Under the floor of a gas oven a 4.4 kW burner needs a pan that carries it, lets air in and keeps its heat off the door. Heights are from the room's floor, depths from the front frame's rear face. The frame's mouth has its lower edge at 295 mm. The oven's sides stand 610 mm apart, with rims at 215 that reach out to ±325, and its rear wall returns forward to 489 deep at the same level. The burner's foot needs an M4 thread 7 mm right of centre, 82 deep. Four posts for a heat shield below screw on at ±270, 84 and 454 deep. Insulation about 30 mm thick must fit between burner space and frame. It all reaches 450 °C, and 100,000 are needed yearly.

A flat pan would bring the burner's heat straight to the frame under the oven's mouth. I therefore raise the front: 38 mm behind the frame the sheet climbs 80 mm, then runs forward as a sill level with the mouth's edge at 295 mm. The hollow under the sill takes 32 mm of wool.

The pan is 0.8 mm low-carbon steel, stamped, folded, welded to its neighbours and enamelled with them. The raised front is 609 mm wide to slip between the sides. Behind it the floor widens to 650 mm, under the sides' rims, so that both can be welded. A 10 mm lip turns down against the frame.

Six slots of 14 x 90 mm beside the burner open about 7,400 mm². The flame needs some 1.2 litres of air a second, so even all of it would enter at only 0.16 m/s. The burner's thread is in a collar drawn downward, and the posts have plain holes.

The part in CadQuery (millimetres):

```python
"""Burner pan. Its front rises between the cavity's sides to a sill, under which wool keeps the bake burner's heat from frame, door and drawer.
z = 0 is the pan's underside, 214.2 above the room's floor; the front frame's rear face is at y = -294, and y grows to the rear."""

import cadquery as cq

T = 0.8
FRAME_T = 1
M4 = 4
CLEAR = 4.5
COLLAR_H = 1.1


def mirrored(*points):
    return [(s * x, y) for x, y in points for s in (-1, 1)]


BRACKET_HOLE = (12, 7)
FRAME_Y = -295
BODY_FRONT = FRAME_Y + FRAME_T
OVEN_W = 610
OVEN_SIDE = 20
PAN_SEAM = 195
SILL_Y = -256
SILL_H = 80
FIRE_FRONT = -200
SHIELD_SCREWS = mirrored((270, -210), (270, 160))

front, wall, w = BODY_FRONT + T, SILL_Y - T, OVEN_W / 2 + OVEN_SIDE

# Bent sheet: lip, sill, wall and floor
line = [(front, SILL_H - 10), (front, SILL_H), (wall, SILL_H), (wall, 0), (PAN_SEAM, 0)]
other = [
    (BODY_FRONT, SILL_H - 10),
    (BODY_FRONT, SILL_H + T),
    (SILL_Y, SILL_H + T),
    (SILL_Y, T),
    (PAN_SEAM, T),
]
sheet = cq.Workplane("YZ").polyline(line + other[::-1]).close().extrude((OVEN_W - 1) / 2, both=True)

# Inner radii are one thickness
bends = [(line[1], other[1]), (line[2], other[2]), (other[3], line[3])]
for inside, outside in bends:
    sheet = sheet.edges(cq.selectors.NearestToPointSelector((0, *inside))).fillet(T)
    sheet = sheet.edges(cq.selectors.NearestToPointSelector((0, *outside))).fillet(2 * T)

floor = (
    cq.Workplane("XY")
    .box(2 * w, PAN_SEAM - (SILL_Y + 3), T, centered=(True, False, False))
    .translate((0, SILL_Y + 3, 0))
)

# Tapped M4 hole for the burner's bracket, with a collar drawn down out of the sheet
foot_hole = (BRACKET_HOLE[1], FIRE_FRONT - BRACKET_HOLE[0])
collar = cq.Workplane("XY").center(*foot_hole).circle((M4 + T) / 2).extrude(-COLLAR_H)
tapped = (
    cq.Workplane("XY")
    .workplane(offset=T)
    .center(*foot_hole)
    .circle(M4 / 2)
    .extrude(-(T + COLLAR_H))
)

screws = cq.Workplane("XY").pushPoints(SHIELD_SCREWS).circle(CLEAR / 2).extrude(3, both=True)

# air for the bake flame
windows = (
    cq.Workplane("XY")
    .pushPoints(mirrored((35, -110), (35, 0), (35, 110)))
    .rect(14, 90)
    .extrude(3, both=True)
    .edges("|Z")
    .fillet(6)
)

result = sheet.union(floor).union(collar).cut(tapped).cut(screws).cut(windows)
```
